Insulate and carry one phase of a 12 kV indoor circuit breaker. Heights are mm above its steel deck, on the pole's axis.

- The interrupter, in its rubber cushion, is 88 mm round from 226 to 382. A 32 mm stem rises from it to the upper terminal.
- Terminals are 45 mm copper bars at 168 and 443, facing rearward, with end faces 90 from the axis. Insulating sleeves of 59 mm begin at these faces. The lower bar has a 60 mm head, from 20 to 43 behind the axis. An M12 screw holds the upper bar down on the stem; its head and washers sit in a 31 mm counterbore and are cast in.
- The lower terminal's underside is bare at 153. A link 83 mm wide and a rod with 70 mm sheds move below the interrupter; the rod leaves through a 112 mm hole in the deck.
- Four M10 bolts come up through the deck on 96 x 116.

Poles stand 210 apart. Keep 240 mm of creepage to the deck; impulse is 75 kV. The contacts push up with 2,400 N. A 63 kA peak pushes sideways with 2x10⁻⁷ x 63,000²/0.21 x 0.275 = 1.0 kN between the terminals. 4,500 a year.

In open air the interrupter's surface would be too short for the creepage, so it is buried. Epoxy is pressure-gelled round the cushioned bottle, both terminals and four brass inserts, which leaves no air along the bottle's side. The wall round the bottle is 9 to 12 mm.

The cavity below is 86 mm wide, for the 83 mm link. From the bare terminal straight down to the deck would be only 153 mm. A skirt inside the cavity, from 78 down to 30, makes the surface path run down, up and down again: 123 + 48 + 78 = 249 mm. Outside, four sheds under the lower terminal lengthen the way in the same manner. Round the corners, it is 51 mm through the sleeve's joint and along the boss, 99 down to the base, 63 more for the sheds and 36 over the base: 249 mm. The sheds are 120 mm across for this; at 115 they would give 4 x 5 = 20 mm less, and 229 is 11 short of the 240. They run out on the pole's flanks, and a path that slants round their ends is the shortest: 38 through the joint, 22 along the boss, about 149 round and down, and 35 over the base, or 244 mm.

Bosses of 74 mm leave 14.5 mm of resin round the terminals, and an 8 mm deep recess takes each sleeve's end, so the joint isn't a straight slit.

The base is 130 x 156 mm and 32 thick, over inserts 24 long. Contact force gives each 600 N; the sideways kick adds about 1.7 kN to each of the two on one side.

CAD program (build123d, mm):

```python
"""Pole body. Epoxy cast round interrupter and terminals; z = 0 is the deck."""

from math import acos, sin, tan
from build123d import *

O = (0, 0)
RIGHT, LEFT, REAR, FRONT, UP, DOWN = (1, 0, 0), (-1, 0, 0), (0, 1, 0), (0, -1, 0), (0, 0, 1), (0, 0, -1)
BAR_WASHERS = {8: (18, 8.4, 2), 12: (29, 13, 3)}  # DIN 6796, for joints that carry the main current; drawn pressed flat
THICK_WASHER = (30, 13, 6)  # DIN 7349
RAIL_Z = 7
DECK_Z = 119
ARM_ZS = (RAIL_Z + 280, RAIL_Z + 555)
BASE_W, BASE_L, BASE_H = 130, 156, 32
POLE_BOLTS = [(x, y) for x in (-48, 48) for y in (-58, 58)]
POLE_D, POLE_FOOT_D, SHOULDER_Z, HEAD_D = 106, 120, 509, 78
BOSS_D, BOSS_L, BEAD_D, BEAD_W = 74, 98, 81, 12
SHED_ZS, SHED_D, SHED_T, SHED_SHIFT, SWELL_D, SWELL_TOP = (171, 189, 207, 225), 120, 11, 23, 100, 271  # the sheds' width keeps 240 of creepage to the deck outside
TERMINAL_D, TERMINAL_HEAD_D, TERMINAL_FACE, TERMINAL_SEAT, TERMINAL_SEAT_D, CAVITY_D, CAVITY_FLAT = 45, 60, 90, -1, 31, 86, 20
TERMINAL_SCREW_Z = TERMINAL_SEAT + THICK_WASHER[2] + BAR_WASHERS[12][2]
SKIRT_ZS = (30, 78)
SKIRT_RS = (44.7, 47.7, 48.3)
MOUTH_RS = (54.5, 53)
LINK_SEAT_Z = ARM_ZS[0] - 15
SLEEVE_D = 59
BOTTLE_Z = 422
BOTTLE_D = 84
BOTTLE_END = 77
CUSHION_T = 2
NECK_D = 32


def outline(*corners):
    """A face through corners (u, v), or (u, v, radius) where they are rounded."""
    runs = []
    for before, corner, after in zip(corners[-1:] + corners[:-1], corners, corners[1:] + corners[:1]):
        at = Vector(corner[:2])
        if len(corner) < 3:
            runs.append([at])
            continue
        a, b = (Vector(before[:2]) - at).normalized(), (Vector(after[:2]) - at).normalized()
        half, radius = acos(a.dot(b)) / 2, corner[2]
        runs.append([at + a * (radius / tan(half)), at + (a + b).normalized() * (radius / sin(half) - radius), at + b * (radius / tan(half))])
    return contour(*runs)


def contour(*runs):
    """A face through runs of one point, or of three on an arc, with straight lines between them."""
    edges = []
    for run, following in zip(runs, runs[1:] + runs[:1]):
        if len(run) == 3:
            edges.append(Edge.make_three_point_arc(*run))
        if (Vector(run[-1]) - Vector(following[0])).length > 1e-6:
            edges.append(Edge.make_line(run[-1], following[0]))
    face = Face(Wire(edges))
    return face if face.normal_at().Z > 0 else -face


def disc(at, d):
    return Face(Wire.make_circle(d / 2, Plane(origin=(*at, 0))))


def rect(u0, v0, u1, v1, *radius):
    return outline(*[(u, v, *radius) for u, v in ((u0, v0), (u1, v0), (u1, v1), (u0, v1))])


def window(at, w, h, *radius):
    return rect(at[0] - w / 2, at[1] - h / 2, at[0] + w / 2, at[1] + h / 2, *radius)


def pad(axis, faces, start, end, mode=Mode.ADD, draft=0):
    """Extrudes sketches in (y, z), (x, z) or (x, y) along X, Y or Z; with draft they narrow toward end."""
    plane = {"X": Plane.YZ.offset(start), "Y": Plane.XZ.offset(-start), "Z": Plane.XY.offset(start)}[axis]
    way = Vector({"X": RIGHT, "Y": REAR, "Z": UP}[axis]) * (1 if end > start else -1)
    placed = [plane * face for face in (faces if isinstance(faces, list) else [faces])]
    extrude([face if face.normal_at().dot(way) > 0 else -face for face in placed], abs(end - start), dir=way, taper=draft, mode=mode)


def pocket(axis, faces, start, end, draft=0):
    pad(axis, faces, start, end, Mode.SUBTRACT, draft)


def drill(axis, places, d, start, end):
    pocket(axis, [disc(at, d) for at in places], start, end)


def turn(axis, profile, mode=Mode.ADD, at=(0, 0, 0)):
    """Revolves a half section, given as a face or as corners (radius, length along the axis)."""
    across, normal, way = {"X": (UP, REAR, RIGHT), "Y": (DOWN, RIGHT, REAR), "Z": (FRONT, LEFT, UP)}[axis]
    face = profile if isinstance(profile, Face) else outline(*profile)
    revolve(Plane(at, across, normal) * face, Axis(at, way), mode=mode)


def insert_section():
    return [(0, 0), (9, 0), (9, 9), (7.5, 9), (7.5, 14), (9, 14), (9, 24, 2), (0, 24)]


def terminal_bar(start, flat_end, head_d, z=0):
    """A terminal without its holes: a round bar whose head has a flat underneath."""
    step = [(head_d / 2, flat_end - 1, 4), (TERMINAL_D / 2, flat_end - 1, 0.8)] if head_d > TERMINAL_D else []
    with BuildPart(mode=Mode.PRIVATE) as part:
        turn("Y", [(0, start), (head_d / 2, start, 3), *step, (TERMINAL_D / 2, TERMINAL_FACE), (0, TERMINAL_FACE)], at=(0, 0, z))
        pocket("X", rect(start, z - TERMINAL_D, flat_end, z + LINK_SEAT_Z - ARM_ZS[0]), -TERMINAL_D, TERMINAL_D)
    return part.part


UPPER_BAR, LOWER_BAR = (-21, 20, TERMINAL_D), (CAVITY_FLAT, CAVITY_D / 2 + 1, TERMINAL_HEAD_D)


def bolted_terminal(z=0):
    """The upper terminal with its washers and the screw's head, as the resin finds it."""
    bar, seat = terminal_bar(*UPPER_BAR, z), z + TERMINAL_SCREW_Z
    with BuildPart(mode=Mode.PRIVATE) as part:
        add(bar)
        turn("Z", [(9, seat), (TERMINAL_SEAT_D / 2, seat), (TERMINAL_SEAT_D / 2, z + TERMINAL_D), (0, z + TERMINAL_D), (0, seat + 12), (9, seat + 12)], Mode.SUBTRACT)
    return part.part


low, high, shoulder = ARM_ZS[0] - DECK_Z, ARM_ZS[1] - DECK_Z, SHOULDER_Z - DECK_Z
floor, roof = BOTTLE_Z - BOTTLE_END - DECK_Z, BOTTLE_Z + BOTTLE_END + CUSHION_T - DECK_Z
seat, bottle = LINK_SEAT_Z - DECK_Z, BOTTLE_D / 2 + CUSHION_T
bars = [terminal_bar(*LOWER_BAR, low), bolted_terminal(high)]
(lip, root), (bore, tip, shank), (mouth, groove) = SKIRT_ZS, SKIRT_RS, MOUTH_RS
with BuildPart() as cavity:
    turn("Z", [(0, 0), (mouth, 0), (groove, root, 2), (shank, root, 2), (tip, lip, 1.2), (bore, lip, 1.2), (CAVITY_D / 2, floor - 18), (35, floor - 10), (34.5, floor), (0, floor)])
    pocket("Z", rect(-CAVITY_D, CAVITY_FLAT, CAVITY_D, CAVITY_D), seat, floor)
with BuildPart() as part:
    pad("Z", window(O, BASE_W, BASE_L, 7), 0, BASE_H)
    fillet(part.faces().sort_by(Axis.Z)[-1].edges(), 3)
    turn("Z", [(0, BASE_H), (POLE_FOOT_D / 2 + 4.5, BASE_H), (POLE_FOOT_D / 2, BASE_H, 4), (POLE_D / 2, shoulder, 8), (HEAD_D / 2, shoulder, 5),
               (HEAD_D / 2, high + HEAD_D / 2 + 1, HEAD_D / 2 - 3), (0, high + HEAD_D / 2 + 1)])
    turn("Z", [(0, 0), (SWELL_D / 2, 0), (SWELL_D / 2, SWELL_TOP - DECK_Z, 14), (0, SWELL_TOP - DECK_Z)], at=(0, SHED_SHIFT, 0))
    for z in SHED_ZS:
        z -= DECK_Z
        turn("Z", [(0, z - SHED_T / 2), (SHED_D / 2, z - SHED_T / 2, 5), (SHED_D / 2, z + SHED_T / 2, 5), (0, z + SHED_T / 2)], at=(0, SHED_SHIFT, 0))
    bead = [(BOSS_D / 2, BOSS_L - BEAD_W), (BEAD_D / 2, BOSS_L - BEAD_W, 3), (BEAD_D / 2, BOSS_L, 4), (0, BOSS_L)]
    turn("Y", [(0, 0), (BOSS_D / 2, 0), *bead], at=(0, 0, high))
    turn("Y", [(0, 20), (BOSS_D / 2 + 12, 20), (BOSS_D / 2, 72, 60), *bead], at=(0, 0, low))
    drill("Y", [(0, low), (0, high)], SLEEVE_D + 1, TERMINAL_FACE, BOSS_L)
    turn("Z", [(0, floor), (bottle, floor), (bottle, roof, 5), (NECK_D / 2, roof), (NECK_D / 2, high), (0, high)], Mode.SUBTRACT)
    add([cavity.part, *bars], mode=Mode.SUBTRACT)
    for at in POLE_BOLTS:
        turn("Z", insert_section(), Mode.SUBTRACT, (*at, 0))

result = part.part
```
